Needed: the floor of a small servo motor, which also supports its circuit board and takes the pull of its lead. 20,000 a year. Sizes in mm; z from the servo's underside, x from mid-length.
- The aluminium case above is 40 × 20, with its lower face at z 5.4 and a recess there of 38.1 × 18.1, 1 deep.
- The board's underside lies at z 6.2, over x −18.9 to 0 and y ±8.9.
- Four 2 mm screws pass up at (±17.8, ±7.8). Their heads, ⌀3.5 × 1, seat at z 1 and may not stand below z 0.
- The motor, ⌀17 at x 10, reaches down to z 2.4, its rear bearing to z 1.4 and its tags to z 1.3.
- A soft grommet sits in the end wall at −x: sleeve 6 wide and 3 high, centred at z 3.9, with 1.25 between its flanges.
- The lead has three ⌀1.4 wires, 2 apart where they reach the board, and must stand a 20 N tug.

With a board to carry, a lead to grip and a case to line up with, this is a job for one moulding in glass-filled nylon. A plain two-plate mould parted at the rim makes it.

The walls are 1.2 and the floor 1.1, which leaves 0.2 under the motor's tags. Each corner is stepped up by 1, so the screw heads finish flush with the underside.

Lips rise from the floor to z 6.2. They enter the case's recess with 0.05 of play, which locates the cover, and the board rests on those along its edges. One feature does both jobs.

The lead is held by a comb just inside the grommet. Its three slots are about 1.1 wide for 1.4 wires and flare at the mouth, so each wire is pushed in from above and pinched. The grommet's notch is open at the rim; the case closes it.

CAD program (CadQuery, mm):

```python
"""Bottom cover."""

import math

import cadquery as cq

CASE_W = 20
CASE_Z = 5.4
RECESS_L = 38.1
RECESS_W = 18.1
DRAFT = 0.5  # of long moulded walls
BOSS_DRAFT = 1
SCREW_X, SCREW_Y = 17.8, 7.8
SCREW_CLEAR = 2.2
CORNERS = [(sx * SCREW_X, sy * SCREW_Y) for sx in (-1, 1) for sy in (-1, 1)]
WALL, INSIDE_R = 1.2, 0.3  # of the mouldings
CORNER_BOSS_R = 2.1
DECK_PLAY = 0.05
BASE_L, BASE_W, BASE_R, BASE_FLOOR, BASE_EDGE = 40.1, 20.1, 1.3, 1.1, 0.2
STEP_X, STEP_Y, STEP_H, STEP_R = 16, 6, 1, 1.5
LIP_T, LIP_H, SIDE_LIP, END_LIP = 0.9, 0.8, (-14.5, 3), (4.7, 6.2)
LEAD_Z, WIRE_D = 3.9, 1.4
SLEEVE_W = 6
SLEEVE_H = 2 * (CASE_Z - LEAD_Z)
BOARD_Z = CASE_Z + LIP_H
COMB_X, COMB_W, COMB_Z, COMB_SLOT, COMB_PITCH = -13.8, 7.2, 5.3, 1.1, 2  # a comb pinches each wire of the lead and takes its pull


def level(z):
    return cq.Workplane("XY", origin=(0, 0, z))


def base_blank():
    """The bottom cover's outside, with a step at each corner for a screw head."""
    rim = cq.Sketch().rect(BASE_L, BASE_W).vertices().fillet(BASE_R).reset()
    blank = level(CASE_Z).placeSketch(rim).extrude(-CASE_Z, taper=DRAFT)
    steps = (
        level(0)
        .rarray(2 * STEP_X + CASE_W / 2, 2 * STEP_Y + CASE_W / 2, 2, 2)
        .rect(CASE_W / 2 - 2 * STEP_R, CASE_W / 2 - 2 * STEP_R)
        .offset2D(STEP_R)
        .extrude(STEP_H, taper=2)
    )
    return blank.cut(steps).faces("<Z").edges().fillet(BASE_EDGE)


def room(inset):
    """Outline of the room between the four corner bosses, drawn in by the inset."""
    x, y = BASE_L / 2 - WALL - inset, BASE_W / 2 - WALL - inset
    boss_r = CORNER_BOSS_R + inset
    bx, by = SCREW_X - boss_r, SCREW_Y - boss_r
    points = [
        (x, by), (bx, by), (bx, y), (-bx, y), (-bx, by), (-x, by),
        (-x, -by), (-bx, -by), (-bx, -y), (bx, -y), (bx, -by), (x, -by),
    ]
    at_bosses = cq.selectors.BoxSelector((-SCREW_X, -SCREW_Y, -1), (SCREW_X, SCREW_Y, 1))
    return (
        cq.Sketch()
        .polygon(points + points[:1])
        .vertices(-at_bosses)
        .fillet(2 * INSIDE_R - inset)
        .reset()
        .vertices(at_bosses)
        .fillet(boss_r)
        .reset()
    )


cover = base_blank()

# Room and corner bosses
inset = (CASE_Z - BASE_FLOOR) * math.tan(math.radians(BOSS_DRAFT))
hollow = (
    cq.Workplane("XY")
    .placeSketch(
        room(inset).moved(cq.Location(cq.Vector(0, 0, BASE_FLOOR))),
        room(0).moved(cq.Location(cq.Vector(0, 0, CASE_Z))),
    )
    .loft(ruled=True)
    .faces("<Z")
    .edges()
    .fillet(INSIDE_R)
)
cover = cover.cut(hollow)

# Lips: they enter the middle case, and the long ones carry the board
lip_x, lip_y = RECESS_L / 2 - DECK_PLAY - LIP_T / 2, RECESS_W / 2 - DECK_PLAY - LIP_T / 2
side_lips = (
    level(BASE_FLOOR)
    .pushPoints([(sum(SIDE_LIP) / 2, -lip_y), (sum(SIDE_LIP) / 2, lip_y)])
    .rect(SIDE_LIP[1] - SIDE_LIP[0], LIP_T + 0.08)
    .extrude(BOARD_Z - BASE_FLOOR, taper=DRAFT)
)
end_lips = (
    level(BASE_FLOOR)
    .rarray(2 * lip_x, sum(END_LIP), 2, 2)
    .rect(LIP_T + 0.08, END_LIP[1] - END_LIP[0])
    .extrude(BOARD_Z - BASE_FLOOR, taper=DRAFT)
)
cover = cover.union(side_lips).union(end_lips)

# Comb for the lead: three slots with flared mouths
comb = (
    level(BASE_FLOOR)
    .center(COMB_X, 0)
    .rect(WALL, COMB_W)
    .extrude(COMB_Z - BASE_FLOOR, taper=DRAFT)
)
cover = cover.union(comb)
half = [(COMB_SLOT / 2 - 0.02, -WIRE_D / 2), (COMB_SLOT / 2 + 0.02, WIRE_D / 2), (WIRE_D / 2 + 0.05, COMB_Z - LEAD_Z)]
slot = (
    cq.Workplane("YZ", origin=(COMB_X, 0, LEAD_Z))
    .polyline(half + [(-y, z) for y, z in reversed(half)])
    .close()
    .extrude(WALL, both=True)
)
for y in (-COMB_PITCH, 0, COMB_PITCH):
    cover = cover.cut(slot.translate((0, y, 0)))

# Holes for the case screws
for x, y in CORNERS:
    cover = cover.cut(
        cq.Workplane(
            obj=cq.Solid.makeCone(SCREW_CLEAR / 2, SCREW_CLEAR / 2 + 0.05, CASE_Z - STEP_H, cq.Vector(x, y, STEP_H))
        )
    )

# Notch for the grommet
notch = cq.Workplane("XY").box(4 * WALL, SLEEVE_W, SLEEVE_H).translate((-BASE_L / 2, 0, CASE_Z - SLEEVE_H / 2))
cover = cover.cut(notch)

result = cover
```
